This housing closes the back of a vane-driven rotary table. Depths are measured rearward from the plane where the two housing halves meet in the chamber.

- Chamber: 28 mm bore, end wall at 17; rubber lips wipe it, moulded to follow its 1.5 mm corner radius and a mouth flared by 0.4 on the radius over 1.2. Proof pressure 1.05 MPa.
- Shaft: 7.7 mm where it carries an O-ring 7.5 × 1.5 behind the end wall, a 10 × 0.5 backing ring, then a 6 × 10 × 3 bearing from 19.4 to 22.4. The 6 mm shaft runs on out of the back.
- Front housing: 42 mm pilot bore, 2 deep; inside it a 31.3 mm recess, 1.5 deep, for a 1 mm O-ring; three M3.5 × 22 cap screws on a 36 mm circle, one of them straight across the axis from the divider's pins.
- Two 3 mm pins, 25 long, carry a fixed divider, 9.7 mm to one side of the axis and 6.8 apart. They enter the front wall by 1.8; the chamber is 20 long.
- A switch unit mounts behind: 14 mm register, three M3 on a 36 mm circle, midway between the cap screws.
- 3,000 a year, as light as practical.

Nearly everything here is round about one axis, so I turn it from 6061-T6. Pilot, chamber and bearing seat are cut in one chucking, because their alignment sets how freely the shaft runs.

The front lip stands 1.54 mm high in a 1.5 mm recess. It seats before the outer joint face does, so there is no gap in the bore under the rubber lips. The mouth opens 0.4 mm over 1.2 mm as a lead-in.

The main rear face lies at 22.04 mm, short of the bearing seat's end at 22.4. The 1.5 mm boss supplies the wall behind the bearing and is also the 14 mm register.

Six milled pockets, 4.5 mm deep, alternate between the sunk screw heads and the M3 threads. The pin holes are 2.99 mm for a press fit. The chamber is ground, hard anodised and polished against wear.

CAD program (build123d, mm):

```python
"""Rear body.

Z is the shaft's axis and points to the front housing. z = 0 is the outer joint face;
the plane that depths are measured from is the lip's end, at z = 1.54.
Only joint_z, split_z, rear_z and chamber_z count from that plane instead.
"""

import math
from collections import namedtuple
from build123d import *

drill_point = 140
HoleSize = namedtuple("HoleSize", "d depth drill drilled mouth pitch point", defaults=[0, drill_point])
edge_break = 0.3
edge = ("C", edge_break)
lead_in = ("C", 0.5)
collar_len = 3.5
housing_d, housing_exposed = 42, 18.5
housing_sunk = 2  # pilot depth in the front housing
boss_d, boss_len = 14, 1.5
screw_circle = 36
pocket_w, pocket_depth, pocket_count, pocket_bevel = 7.5, 4.5, 6, 0.6
slip = 0.02  # clearance of a pilot or a pin, on its diameter
tight = 0.01  # interference of a pressed pin
joint_z = housing_sunk - collar_len
joint_lip_d = 29.8
joint_recess_depth = 1.5
joint_lip = joint_recess_depth + 0.04  # it seats before the joint face does, so that the bore has no gap under the vane
split_z = joint_z + joint_recess_depth
rear_z = split_z - joint_lip
bore_d, chamber_len, chamber_corner = 28, 20, 1.5
chamber_z = -7
flare, flare_len = 0.4, 1.2  # lead-in at the mouth of each half; the vane's lips and the divider's seal are moulded to follow it
half_chamber = chamber_len / 2
shaft_bearing = (6, 7, 8.6, 10, 3)  # MR106, behind the chamber
shaft_d, _, seat_shoulder_d, seat_d, seat_len = shaft_bearing
shaft_hole_d, seat_relief = 6.4, 0.2
gland_len = 1.9
gland_bore = 10.2  # as coated, it lets the bearing through
backup_t = 0.5
gland_end = half_chamber + gland_len
journal_start = gland_end + backup_t
journal_end = journal_start + seat_len
stopper_pin_d = 3
stopper_pins = [(-9.7, -3.4), (-9.7, 3.4)]
body_clearance = HoleSize(3.8, 17, 3.8, 17, 3.8)
switch_thread = HoleSize(3, 6, 2.5, 7.5, 3.3, 0.5)  # M3 for the switch unit
stopper_pin_hole = HoleSize(stopper_pin_d - tight, 3.2, 2.85, 3.8, 3.6, point=180)  # press fit


def polar(r, angle):
    return (r * math.cos(math.radians(angle)), r * math.sin(math.radians(angle)))


def bolt_circle(d, count, start=0):
    return [polar(d / 2, start + k * 360 / count) for k in range(count)]


body_screws = bolt_circle(screw_circle, 3)
switch_screws = bolt_circle(screw_circle, 3, 60)
pocket_lip_x = math.sqrt(housing_d ** 2 - pocket_w ** 2) / 2 - pocket_bevel
pocket_mouth = [(pocket_lip_x + run, pocket_w / 2 + run) for run in (0, 2)]  # the bevel where a pocket's wall meets the rim
rear_len = housing_exposed + housing_sunk
rear_chamber_z = chamber_z - rear_z
rear_wall_z = rear_chamber_z - half_chamber
rear_lip = [(joint_lip_d / 2, joint_lip), (joint_lip_d / 2, 0), ((housing_d - slip) / 2, 0, edge)]
rear_back = [(boss_d / 2, -rear_len - boss_len, edge), (boss_d / 2, -rear_len), ((housing_d - slip) / 2, -rear_len, lead_in)]
rear_chamber = [(bore_d / 2 + flare, joint_lip), (bore_d / 2, joint_lip - flare_len), (bore_d / 2, rear_wall_z, ("R", chamber_corner))]
rear_gland = [(gland_bore / 2, rear_wall_z, edge), (gland_bore / 2, rear_chamber_z - gland_end),
              (seat_d / 2, rear_chamber_z - journal_start), (seat_d / 2, rear_chamber_z - journal_end)]
rear_shoulder = [(seat_shoulder_d / 2, rear_chamber_z - journal_end), (seat_shoulder_d / 2, rear_chamber_z - journal_end - seat_relief),
                 (shaft_hole_d / 2, rear_chamber_z - journal_end - seat_relief)]


def half_section(outline):
    """The sketch of a turned outline, in the XZ plane."""
    with BuildSketch(Plane.XZ) as section:
        with BuildLine():
            Polyline(*[corner[:2] for corner in outline], close=True)
        make_face()
        for r, z, (kind, size) in [corner for corner in outline if len(corner) == 3]:
            corner = section.vertices().sort_by_distance((r, z, 0))[0]
            if kind == "C":
                chamfer(corner, size)
            else:
                fillet(corner, size)
    return section.sketch


def cutter(size):
    """The room that a hole takes, from its mouth at the origin toward -Z."""
    point = size.drill / 2 / math.tan(math.radians(size.point / 2))
    outline = [(0, 0), (size.mouth / 2, 0), (size.d / 2, (size.d - size.mouth) / 2), (size.d / 2, -size.depth),
               (size.drill / 2, -size.depth), (size.drill / 2, -size.drilled), (0, -size.drilled - point)]
    with BuildPart() as hole:
        revolve(half_section(list(dict.fromkeys(outline))), Axis.Z)
    return hole.part


def both_ends(end):
    """Half an outline, joined to its mirror image across the first axis."""
    return [*[(r, -z) for r, z in end[::-1]], *end]


with BuildPart() as body:
    revolve(half_section([*rear_lip, *rear_back[::-1], (shaft_hole_d / 2, -rear_len - boss_len),
                          *rear_shoulder[::-1], *rear_gland[::-1], *rear_chamber[::-1]]), Axis.Z)
    with BuildSketch(Plane.XY.offset(-rear_len)):
        with PolarLocations(screw_circle / 2 + pocket_w / 2, pocket_count):
            SlotCenterToCenter(pocket_w, pocket_w)
        with PolarLocations(0, pocket_count):
            Polygon(*both_ends(pocket_mouth[::-1]), align=None)
    extrude(amount=pocket_depth, mode=Mode.SUBTRACT)
    with BuildSketch(Plane.XY.offset(-rear_len)):
        with PolarLocations(screw_circle / 2 + pocket_w / 2, pocket_count):
            SlotCenterToCenter(pocket_w, pocket_w + 2 * edge_break)
    extrude(amount=2 * edge_break, taper=45, mode=Mode.SUBTRACT)
    with Locations((0, 0, pocket_depth - rear_len)):
        with Locations(*body_screws):
            add(cutter(body_clearance), rotation=(180, 0, 0), mode=Mode.SUBTRACT)
        with Locations(*switch_screws):
            add(cutter(switch_thread), rotation=(180, 0, 0), mode=Mode.SUBTRACT)
    with Locations(*[(x, y, rear_wall_z) for x, y in stopper_pins]):
        add(cutter(stopper_pin_hole), mode=Mode.SUBTRACT)

result = body.part
```
